This panel closes one bay of a spray cabin's rear wall and lets used air out to a filter box behind it.

Datum: the floor, and the centre line of the steel stud at the bay's left edge, seen from inside.

- Frame: rails with edges at 150 mm (below) and 1,180 mm (above); the bay's right member has its centre line at 1,035 mm. All outer faces are flush.
- Neighbouring panels meet this one on both centre lines.
- Air: 700 m³/h toward a fan on an axis 270 mm from the datum and 400 mm up. The filter box covers the wall from 160 to 640 mm up, past the stud and to 550 mm from it.
- Suction up to 200 Pa; solvent mist inside, and the inner face is wiped down.
- 40 a year.

A flat sheet, lapped onto the frame from outside, does this with no fold at all. It is 1,035 mm wide, from centre line to centre line, and 1,070 mm high, which gives 20 mm of lap on each rail for stitch welds. Inside there are no returns to hold paint.

The material is DC01, 1.2 mm. Suction will bow so large a sheet by some millimetres, which harms nothing here, as no window or door sits in it.

The air leaves by one round port of 230 mm, centred on the fan's axis at 270 and 400 mm. At 700 m³/h the speed in it is 0.194 / 0.0415 = 4.7 m/s. A paint filter mat works at about 1 m/s, so the air has to spread in the box first: evenly over the 550 x 480 mm that the box covers on this panel, it would pass the mat at 0.194 / 0.264 = 0.74 m/s. Straight behind the port it is faster, and the mat clogs there first, so that spot decides when it is changed. The port lies wholly inside the area that the filter box covers. Laser cutting makes outline and port in one pass.

The part in FreeCAD (millimetres):

```python
"""Right exhaust panel, seen from inside: x runs right and y up from the sheet's middle, 517.5 from the stud's centre line and 665 over the floor."""

import FreeCAD as App
import Part
from FreeCAD import Vector

LENGTH = 4300
POST = 100
SPAN_X = LENGTH - 2 * POST
BASE_TOP, MID_LOW = 150, 1180
LOWER_H = MID_LOW - BASE_TOP
SHEET = 1.2
BAYS = 4
SKIN_LAP = 20  # the rear and the left wall are flat sheets, lapped onto the outside of the frame
REAR_BAY = (SPAN_X + 2 * SKIN_LAP) / BAYS
REAR_LOWER_PANEL = (REAR_BAY, LOWER_H + 2 * SKIN_LAP, SHEET)
DUCT_250_PORT = 230
EXHAUST_X = 270
EXHAUST_Z = 400


def plate(w, h, t, radius=3):
    piece = Part.makeBox(w, h, t, Vector(-w / 2, -h / 2, 0))
    corners = [e for e in piece.Edges if e.BoundBox.ZLength > t / 2]
    return piece.makeFillet(radius, corners)


def make_rear_lower_panel():
    return plate(*REAR_LOWER_PANEL)


side = 1

port = Part.makeCylinder(
    DUCT_250_PORT / 2,
    SHEET,
    Vector(side * (EXHAUST_X - REAR_BAY / 2), EXHAUST_Z - BASE_TOP - LOWER_H / 2, 0),
)
piece = make_rear_lower_panel().cut(port)

result = piece
Part.show(result)
```
